A floor-standing control cabinet needs one closed side wall through which cooling air enters.

Datum: the cabinet's centre line, heights from the hall floor.

- The wall closes a folded shell 600 mm deep, from 80 to 1350 high. The shell's outer corner radii are 50 mm at both top corners, 5 mm at the lower front and sharp at the lower rear. It is welded on all round.
- Warm air leaves through the opposite wall at 1140.
- A filter fan goes inside and a hose-proof hood outside, clamped together through the wall by two M5 screws 160 mm apart, level with the fan's centre. The hood is 210 wide and 270 high and has a 125 mm air opening.
- The hall is hosed down.
- Ten a year.

This wall carries almost nothing, a fan and a hood of little more than a kilogram, but it has to stay tight. I cut it flat from 2 mm 304 sheet. Its outline repeats the shell's outer corners, so it laps the shell's edge and one weld seam can run round without a gap. With all four edges held by the shell, it needs no folds of its own.

Air should cross the whole cabinet, so the inlet goes low: its centre is 240 mm above the floor, 900 mm below the outlet on the far side. The hood then reaches from 105 to 375 mm, all of it on the wall.

The opening is 125 mm, the same as the hood's. Two 5.5 mm holes, 80 mm to each side, let the fan's screws through into the hood. The laser cuts everything in one go, and the wall is pickled after welding.

The part in CadQuery (millimetres):

```python
"""Inlet side."""

import cadquery as cq

CLEAR = {3: 3.4, 4: 4.5, 5: 5.5, 6: 6.6, 8: 9, 10: 11, 12: 13.5, 14: 15.5, 16: 17.5, 20: 22}  # ISO 273, medium
SKIN = 2
CABINET_DEEP = 600
CABINET_Z = (80, 1350)
CABINET_R = 50
CABINET_VENTS = {"Inlet": 240, "Outlet": 1140}

VENT_SCREWS = [(-80, 0), (80, 0)]
kind = "Inlet"

low, high = CABINET_Z
vent = (
    cq.Workplane("XZ", origin=(0, 0, CABINET_VENTS[kind]))
    .circle(125 / 2)
    .pushPoints(VENT_SCREWS)
    .circle(CLEAR[5] / 2)
    .extrude(SKIN, both=True)
)
side = (
    cq.Workplane("XY", origin=(0, 0, low))
    .box(CABINET_DEEP, SKIN, high - low, centered=(True, True, False))
    .edges("|Y and >Z")
    .fillet(CABINET_R)
    .edges("|Y and >X and <Z")
    .fillet(5)
    .cut(vent)
)

result = side
```
